- Job: the floor of a spraying drone's centre frame. It joins four arm clamps and carries the power board.
- Datum: the frame's middle, x to the right, y forward.
- Arm clamps lie at 45, 135, 225 and 315 degrees. Each is 38 mm wide and has M3 threads 76 and 92 mm out, 15 mm to either side of the arm's line, and two 2 mm dowels 84 mm out, also at 15 mm.
- Eight M3 pillars at (±85, ±38) and (±38, ±85); four M3 board screws at (±14, ±34).
- A hose crosses just behind the rear edge and is tied to it at x = 27.
- The cover above is an octagon, 191 mm across the sides and 214 mm across the arms; stay inside it.
- Load: each arm pulls outward with up to 660 N in the plate's plane. The rotors sit 500 mm out, and their position depends on the clamps' angle.
- Spray mist reaches the underside. 500 a year.

The plate has to hold four arms at true angles and take their pull. 660 N over a strip as wide as a 38 mm clamp, less two screw holes, and 2 mm thick is only 11 MPa, so 2 mm of 6061-T6 is ample. It is routed from sheet in one setting, which keeps all holes true to each other without a tool to pay for, and then anodised against the mist.

The outline is an octagon 184 mm across the sides and 207 mm across the arms, 3.5 mm inside the cover's edge all round.

Screws pass through 3.4 mm holes. On their own these would let a rotor wander by about 5 mm, so the dowels get 2.1 mm holes. With 0.1 mm of play over 30 mm, a rotor 416 mm beyond them moves by 1.4 mm at most. A 4.5 mm hole, 5 mm from the rear edge, takes the hose's tie.

The part in CadQuery (millimetres):

```python
"""Lower plate."""

import math
import cadquery as cq

CLEAR = {2.5: 2.9, 3: 3.4, 4: 4.5}
COVER_ARMS = 214
COVER_SIDES = 191
COVER_CORNER = 8
PLATE_T = 2
PLATE_INSET = 3.5
ROOT_X = 70
ROOT_L = 28
ROOT_HOLES = [(x, y) for x in (6, ROOT_L - 6) for y in (-15, 15)]
DOWEL_D = 2
DOWEL_PLAY = 0.1
ROOT_DOWELS = [(ROOT_L / 2, y) for x, y in ROOT_HOLES[:2]]
PILLARS = [(a * x, b * y) for x, y in ((85, 38), (38, 85)) for a in (-1, 1) for b in (-1, 1)]
KEY_WAY = 4.5
EDGE_TIE = (27, -87)
PDB_HOLES = [(x, y) for x in (-14, 14) for y in (-34, 34)]


def sin(angle):
    return math.sin(math.radians(angle))


def cos(angle):
    return math.cos(math.radians(angle))


def round_arms(points):
    """Points given on one arm, for all four, in the body's axes."""
    return [(x * cos(a) - y * sin(a), x * sin(a) + y * cos(a)) for a in (45, 135, 225, 315) for x, y in points]


PLATE_DOWELS = round_arms([(ROOT_X + x, y) for x, y in ROOT_DOWELS])
ROOT_SCREWS = round_arms([(ROOT_X + x, y) for x, y in ROOT_HOLES])


def octagon(inset, height):
    sides = COVER_SIDES - 2 * inset
    arms = COVER_ARMS - 2 * inset
    across_arms = cq.Workplane("XY").rect(arms, arms).extrude(height).rotate((0, 0, 0), (0, 0, 1), 45)
    return (
        cq.Workplane("XY")
        .rect(sides, sides)
        .extrude(height)
        .intersect(across_arms)
        .edges("|Z")
        .fillet(COVER_CORNER - inset)
    )


plate = (
    octagon(PLATE_INSET, PLATE_T)
    .faces(">Z")
    .workplane(origin=(0, 0, PLATE_T))
    .pushPoints(ROOT_SCREWS + PILLARS + PDB_HOLES)
    .hole(CLEAR[3])
    .pushPoints(PLATE_DOWELS)
    .hole(DOWEL_D + DOWEL_PLAY)
    .pushPoints([EDGE_TIE])
    .hole(KEY_WAY)
)

result = plate
```
